- Middle layer of a servo case, carrying motor, potentiometer, gear pins and the output's lower bush. Datum: centre of the case's underside, x toward the output.
- Cup below z 17.5, cover above z 21.2, outline 38.5 x 18.5; their inner faces lie 1.1 and 0.9 mm in.
- Motor at x -10: face z 18.1, 15.5 can, boss 4.0 x 1.0, M1.6 threads at y ±5, pinion 3.5 across to z 21.3.
- Pins 1.5: at x -1.3, foot z 18.1; at x -10.3, foot z 22.7.
- First gear: x -1.3, 15.04 across, z 20 to 21.
- Second gear: x -10.3, 15.3 across, from z 21.4, hollow to radius 3.2; hub starts at z 24.7.
- Output gear: x 9.7, 16.2 across, from z 23.1.
- At x 9.7: bush, bore 6.0, z 23.0 to 25.2, 100 N sideways; potentiometer 11 x 11 x 6, face z 18.1, neck 4.2 x 4, shaft 3.
- Case screws 1.6 at (±17.6, ±7.3).
- Motor at 70 °C. 200,000 a year.

A warm motor is screwed to this part and gear pins are pressed into it, so it is moulded in PA6-GF30, which stays stiff at 70 °C.

A 1.2 mm deck carries everything. The end pin's axis lies only 0.3 mm from the motor's, so the pin stands on a hood over the motor pinion. The hood's ceiling at z 21.8 clears the pinion by 0.5 mm and leaves 0.9 mm under the pin. Its side is cut away at 7.8 mm radius round the centre pin, so that the first gear can reach the pinion.

The bush presses on a spigot with eight ribs, 6.08 mm across. Ribs give way more easily than a full ring.

Two snap arms with 0.4 mm barbs hold the potentiometer, with 0.1 mm of float a side. A window in the deck above each barb lets the mould form it without a slide. Lips below and above guide cup and cover with 0.05 mm of play, sideways and toward the motor. No lip stops them so closely toward the output: there the case screws hold the cup, and the gear pins the cover.

The model, in CadQuery:

```python
"""Gear frame."""

import math
import cadquery as cq

CASE_L = 38.5
CASE_W = 18.5
CORNER_R = 0.8
WALL = 1.0
CUP_WALL = 1.1
DRAFT = 1.0
FINE_DRAFT = 0.5
SHUT_OFF_DRAFT = 3.0
LOWER_SEAM, UPPER_SEAM, SEAM_BREAK = 17.5, 21.2, 0.15
SCREW_X, SCREW_Y = 17.6, 7.3
SCREW_CLEAR = 1.9
LEAD_IN = 0.3
SEAT_PLAY = 0.1
OUTPUT_X, CENTRE_X, END_X = 9.7, -1.3, -10.3
MOTOR_X = CENTRE_X - 8.7
DECK_UNDER, DECK_TOP = 18.1, 19.3
POST_R = 1.8
LIP_T, LIP_PLAY, LOWER_LIP_H, UPPER_LIP_H, END_LIP_L = 1.1, 0.05, 1.0, 1.6, 9.0  # the upper lips guide the cover before the pins reach it
LOWER_LIP_SPANS = ((-5.0, 14.9),)
UPPER_LIP_SPANS = ((-15.6, -13.8), (1.8, 15.6))  # they leave room for the first and second wheel
LIP_WEB_SPANS = ((-16.0, -15.4), (15.4, 16.0))  # below the seam the upper lips run on into the corner posts
HOOD_R, HOOD_CEILING, HOOD_SHOULDER, HOOD_POST_R, HOOD_TOP = 3.0, 21.8, 22.7, 2.0, 24.6
WHEEL_ROOM_R = 7.8
PIN_BOSS_R, PIN_BOSS_TOP = 1.8, 19.9
PEDESTAL_R, PEDESTAL_TOP = 4.0, 23.0
ARM_W, ARM_T, ARM_TIP, BARB, ARM_WINDOW = 4.0, 0.95, 1.2, 0.4, 1.1
FENCE_L, FENCE_H, BARB_PLAY = 6.0, 2.0, 0.15
POT_PLAY, NECK_PLAY = 0.1, 0.15  # on each side: the potentiometer follows the output gear, and the bushes alone take side loads
COVER_WALL = 0.9
END_PLAY = 0.1
CENTRE_PIN_Z = DECK_UNDER
END_PIN_Z = 22.7
PIN_SEAT_D = 1.485
BUSH_BORE = 6.0
BUSH_L = 2.2
BUSH_GRIP, SEAT_RIBS, SEAT_RIB_ANGLE, SEAT_RELIEF = 0.08, 8, 15.0, 0.1  # each bush is pressed on ribs, and captive between shoulders
MOTOR_D = 15.5
MOTOR_EDGE = 1.0
MOTOR_BOSS_D = 4.0
MOTOR_SCREW_Y = 5.0
MOTOR_SCREW_D = 1.6
POT_W, POT_H, POT_BUSH_D, POT_BUSH_H = 11.0, 6.0, 4.2, 4.0
POT_SHAFT_D = 3.0
CORNERS = [(sx, sy) for sx in (-1, 1) for sy in (-1, 1)]


def lean(height, angle):
    """How far a drafted wall leans over its height."""
    return height * math.tan(math.radians(angle))


def level(z, x=0.0):
    return cq.Workplane("XY", origin=(x, 0, z))


def bore(d, depth, lead_in, taper=0.0, flare=0.6):
    """A flat-bottomed hole from z = 0 down, with a lead-in; it narrows by the taper."""
    return (
        cq.Workplane("XZ")
        .polyline([(0, 0), (0, -depth), (d / 2 - lean(depth, taper), -depth), (d / 2, -lead_in), (d / 2 + flare * lead_in, 0)])
        .close()
        .revolve(360, (0, 0, 0), (0, 1, 0))
    )


def upward(hole, x, y, z):
    """A hole put in its place, entered from below."""
    return hole.rotate((0, 0, 0), (1, 0, 0), 180).translate((x, y, z))


def case_outline(z):
    return level(z).placeSketch(cq.Sketch().rect(CASE_L, CASE_W).vertices().fillet(CORNER_R))


def corner_outlines(r, z):
    """Four corner pieces: round about each case screw, and open to the outside."""
    reach = 8.0
    corners = (
        cq.Sketch()
        .push([(sx * (SCREW_X - r + reach / 2), sy * (SCREW_Y - r + reach / 2)) for sx, sy in CORNERS])
        .rect(reach, reach)
        .reset()
        .vertices()
        .fillet(r)
    )
    return level(z).placeSketch(corners)


def room(wall, post_r, z, height, angle=0.0):
    """The inside of a case part: its walls, and a post at each corner."""
    inside = level(z).rect(CASE_L - 2 * wall, CASE_W - 2 * wall).extrude(height, taper=angle)
    return inside.cut(corner_outlines(post_r, z).extrude(height, taper=-angle))


def sector_outline(r0, r1, start, end, z, x=0.0):
    def at(r, angle):
        return r * math.cos(math.radians(angle)), r * math.sin(math.radians(angle))

    middle = (start + end) / 2
    return (
        level(z, x)
        .moveTo(*at(r0, start))
        .lineTo(*at(r1, start))
        .threePointArc(at(r1, middle), at(r1, end))
        .lineTo(*at(r0, end))
        .threePointArc(at(r0, middle), at(r0, start))
        .close()
    )


def lip_outlines(wall, spans, z):
    """Short lips that stand just inside the neighbouring part's side walls and its wall at the output end."""
    inset = wall + LIP_PLAY + LIP_T / 2
    lips = cq.Sketch()
    for x0, x1 in spans:
        lips = lips.push([((x0 + x1) / 2, sy * (CASE_W / 2 - inset)) for sy in (-1, 1)]).rect(x1 - x0, LIP_T).reset()
    lips = lips.push([(CASE_L / 2 - inset, 0)]).rect(LIP_T, END_LIP_L).reset()
    return level(z).placeSketch(lips)


parting, pot_under = LOWER_SEAM + SEAM_BREAK, DECK_UNDER - POT_H - BARB_PLAY
arm_y = POT_W / 2 + POT_PLAY

frame = (
    case_outline(parting)
    .extrude(UPPER_SEAM - parting, taper=FINE_DRAFT)
    .faces(">Z")
    .edges()
    .chamfer(SEAM_BREAK)
    .union(case_outline(parting).extrude(-SEAM_BREAK, taper=45))
    .cut(room(WALL, POST_R, UPPER_SEAM, DECK_TOP - UPPER_SEAM, DRAFT))
    .cut(room(CUP_WALL + LIP_PLAY, POST_R, LOWER_SEAM, DECK_UNDER - LOWER_SEAM))
)

# Lips that guide cup and cover
frame = (
    frame.union(lip_outlines(CUP_WALL, LOWER_LIP_SPANS, LOWER_SEAM).extrude(DECK_UNDER - LOWER_SEAM))
    .union(lip_outlines(CUP_WALL, LOWER_LIP_SPANS, LOWER_SEAM).extrude(-LOWER_LIP_H, taper=DRAFT))
    .faces("<Z")
    .edges()
    .chamfer(LEAD_IN)
)
frame = (
    frame.union(lip_outlines(COVER_WALL, UPPER_LIP_SPANS, DECK_TOP).extrude(UPPER_SEAM + UPPER_LIP_H - DECK_TOP, taper=FINE_DRAFT))
    .faces(">Z")
    .edges()
    .chamfer(LEAD_IN)
)
frame = frame.union(lip_outlines(COVER_WALL, LIP_WEB_SPANS, DECK_TOP).extrude(UPPER_SEAM - DECK_TOP, taper=FINE_DRAFT))

# Hood over the motor pinion, which carries the end pin, and pedestal under the output; both clear the first wheel
hood = cq.Workplane("XY")
for x, r, top in ((END_X, HOOD_R, HOOD_SHOULDER), (END_X, HOOD_POST_R, HOOD_TOP), (OUTPUT_X, PEDESTAL_R, PEDESTAL_TOP)):
    hood = hood.union(cq.Solid.makeCone(r, r - lean(top - DECK_TOP, FINE_DRAFT), top - DECK_TOP, cq.Vector(x, 0, DECK_TOP)))
wheel_room = cq.Solid.makeCone(
    WHEEL_ROOM_R, WHEEL_ROOM_R + lean(HOOD_TOP - DECK_TOP, FINE_DRAFT), HOOD_TOP - DECK_TOP, cq.Vector(CENTRE_X, 0, DECK_TOP)
)
frame = frame.union(hood.cut(wheel_room))
frame = frame.cut(
    upward(bore(MOTOR_BOSS_D + SEAT_PLAY / 2, HOOD_CEILING - DECK_UNDER, LEAD_IN, FINE_DRAFT), MOTOR_X, 0, DECK_UNDER)
)
frame = frame.union(level(DECK_TOP, CENTRE_X).circle(PIN_BOSS_R).extrude(PIN_BOSS_TOP - DECK_TOP))

# A pad under the deck, which follows the motor's rounded edge, gives the centre pin's seat its floor
can = (
    level(DECK_UNDER, MOTOR_X)
    .circle(MOTOR_D / 2 + SEAT_PLAY)
    .extrude(-WALL)
    .faces(">Z")
    .edges()
    .chamfer(0.55 * MOTOR_EDGE)
)
frame = frame.union(level(DECK_UNDER, CENTRE_X).circle(PIN_BOSS_R).extrude(-WALL).cut(can))
for x, top, floor in ((CENTRE_X, PIN_BOSS_TOP, CENTRE_PIN_Z), (END_X, HOOD_TOP, END_PIN_Z)):
    frame = frame.cut(bore(PIN_SEAT_D, top - floor, LEAD_IN).translate((x, 0, top)))

# Ribbed spigot for the lower bush, bored for the potentiometer's neck and shaft
spigot = (
    level(PEDESTAL_TOP, OUTPUT_X)
    .circle((BUSH_BORE + BUSH_GRIP) / 2)
    .extrude(BUSH_L - END_PLAY)
    .faces(">Z")
    .edges()
    .chamfer(LEAD_IN)
)
frame = frame.union(spigot)
pitch = 360 / SEAT_RIBS
for k in range(SEAT_RIBS):
    groove = sector_outline(
        BUSH_BORE / 2 - SEAT_RELIEF, PEDESTAL_R, k * pitch + SEAT_RIB_ANGLE / 2, (k + 1) * pitch - SEAT_RIB_ANGLE / 2, PEDESTAL_TOP, OUTPUT_X
    )
    frame = frame.cut(groove.extrude(BUSH_L))
for d, depth in (
    (POT_BUSH_D + 2 * NECK_PLAY, POT_BUSH_H + LEAD_IN),
    (POT_SHAFT_D + 2 * LEAD_IN, PEDESTAL_TOP + BUSH_L - DECK_UNDER),
):
    frame = frame.cut(upward(bore(d, depth, LEAD_IN, FINE_DRAFT), OUTPUT_X, 0, DECK_UNDER))

# Two snap arms and two fences hold the potentiometer; a window in the deck lets the mould form each barb
slope, tip = lean(POT_H, FINE_DRAFT), pot_under - ARM_TIP
arm_profile = [
    (arm_y + slope, DECK_UNDER),
    (arm_y, pot_under),
    (arm_y - BARB, pot_under),
    (arm_y - BARB, pot_under - LEAD_IN),
    (arm_y + 0.1, tip),
    (arm_y + ARM_T - slope, tip),
    (arm_y + ARM_T + slope, DECK_UNDER),
]
for sy in (-1, 1):
    arm = (
        cq.Workplane("YZ", origin=(OUTPUT_X, 0, 0))
        .polyline([(sy * y, z) for y, z in arm_profile])
        .close()
        .extrude(ARM_W / 2, both=True)
        .intersect(level(DECK_UNDER, OUTPUT_X).rect(ARM_W, CASE_W).extrude(-POT_H - 2 * ARM_TIP, taper=SHUT_OFF_DRAFT))
    )
    window = (
        level(DECK_UNDER, OUTPUT_X)
        .center(0, sy * (arm_y + slope - ARM_WINDOW / 2))
        .rect(ARM_W, ARM_WINDOW)
        .extrude(DECK_TOP - DECK_UNDER)
    )
    frame = frame.union(arm).cut(window)
frame = frame.union(
    level(DECK_UNDER, OUTPUT_X)
    .pushPoints([(sx * (arm_y + LIP_T / 2), 0) for sx in (-1, 1)])
    .rect(LIP_T, FENCE_L)
    .extrude(-FENCE_H)
)
frame = frame.cut(
    level(DECK_UNDER, MOTOR_X)
    .pushPoints([(0, -MOTOR_SCREW_Y), (0, MOTOR_SCREW_Y)])
    .circle(MOTOR_SCREW_D / 2 + 0.1)
    .extrude(DECK_TOP - DECK_UNDER)
)
for sx, sy in CORNERS:
    frame = frame.cut(
        upward(bore(SCREW_CLEAR, UPPER_SEAM - LOWER_SEAM, 0.1, FINE_DRAFT), sx * SCREW_X, sy * SCREW_Y, LOWER_SEAM)
    )

result = frame
```
